In a toy's battery box, two AA cells lie side by side, 14.8 between their axes, and this part joins the plus end of one to the minus end of the other. It slides down against the end wall into a slot 0.6 deep, between ribs whose side faces are 25.2 apart and whose lips reach 1.2 inward from there. The floor is 7.15 below the cells' axes, the ribs end level with the axes, and the lid is 8 above them. A coil spring, 5.6 outside and of 0.5 wire, is soldered on at the minus end and presses with about 5.5 N. The plus button, 5.1 across, must be met 1.2 from the wall. Current is at most 1.2 A, and the part must stay put when cells are changed. Yearly need: 20,000.

The spring brings the contact force, so the plate itself needn't be springy. Plain DC01 steel, 0.4 thick and stamped, is enough, and nickel plating lets it take solder and keeps it from rusting. Across its 11 mm height the section is 4.4 mm², so 1.2 A loses under a millivolt between the cells.

The plate is 24.8 wide, which leaves 0.2 at each side in the slot. A barb on each edge stands out 0.4 and bites 0.1 to 0.2 into the rib. Its lower flank is a 2.5 long ramp and its upper one is steep, so the plate goes down easily and resists coming up.

A dimple 0.8 high is pressed on each cell's axis. With the sheet's 0.4 it meets the plus button at 1.2. The other dimple is 4.4 across at its foot and centres the spring, whose inside is 4.6. Rounded corners of 0.6 help the plate into its slot.

The part in OpenSCAD (millimetres):

```openscad
// Bridge contact.

$fn = 96;
eps = 0.01;

BOX_FLOOR = 1.4;
CELL_D = 14.3;
CELL_PITCH = 14.8;
CONTACT_T = 0.4;
CONTACT_H = 11;
CONTACT_R = 0.6;
DIMPLE_D = 2.8;
DIMPLE_H = 0.8;
CONTACT_W = 10;
// a tooth on each edge of a contact bites into its rib
BARB_H = 0.4;
BARB_L = 2.5;
BARB_Z = 5.5;
BARB_R = 0.2;
CELL_Z = BOX_FLOOR + CELL_D / 2;
CONTACT_FOOT = BOX_FLOOR - CELL_Z;

cells = 2;

function contact_width(cells) = CONTACT_W + (cells - 1) * CELL_PITCH;

// The corners of a contact for so many cells, each with its radius; the cells' axes lie on y = 0.
function contact_outline(cells) =
    let (
        half = contact_width(cells) / 2,
        top = CONTACT_FOOT + CONTACT_H,
        barb = CONTACT_FOOT + BARB_Z,
        right = [
            [half, CONTACT_FOOT, CONTACT_R],
            [half, barb - BARB_L, CONTACT_R],
            [half + BARB_H, barb, BARB_R],
            [half, barb + BARB_H, BARB_R],
            [half, top, CONTACT_R]
        ]
    )
    concat(right, [for (i = [len(right) - 1 : -1 : 0]) [-right[i][0], right[i][1], right[i][2]]]);

function xy(p) = [p[0], p[1]];
function unit(v) = v / norm(v);

// The arc that rounds corner c between its neighbours a and b.
function corner_arc(a, c, b, r) =
    let (
        u = unit(a - c),
        v = unit(b - c),
        angle = acos(u * v),
        centre = c + unit(u + v) * r / sin(angle / 2),
        from = c + u * r / tan(angle / 2) - centre,
        start = atan2(from[1], from[0]),
        sweep = sign(v[0] * u[1] - v[1] * u[0]) * (180 - angle),
        steps = ceil($fn * abs(sweep) / 360)
    )
    [for (i = [0 : steps])
        let (t = start + sweep * i / steps)
        centre + r * [cos(t), sin(t)]];

module rounded_polygon(corners) {
    n = len(corners);
    polygon([
        for (i = [0 : n - 1])
            each corner_arc(
                xy(corners[(i + n - 1) % n]),
                xy(corners[i]),
                xy(corners[(i + 1) % n]),
                corners[i][2]
            )
    ]);
}

// A 45 degree cone on z = 0, carried on below it by eps.
module dimple() {
    translate([0, 0, -eps])
        cylinder(h = DIMPLE_H + eps, r1 = DIMPLE_D / 2 + DIMPLE_H + eps, r2 = DIMPLE_D / 2);
}

module at_cells() {
    for (i = [0 : cells - 1])
        translate([(i - (cells - 1) / 2) * CELL_PITCH, 0, 0])
            children();
}

difference() {
    union() {
        linear_extrude(height = CONTACT_T)
            rounded_polygon(contact_outline(cells));
        at_cells()
            translate([0, 0, CONTACT_T])
                dimple();
    }
    at_cells()
        dimple();
}
```
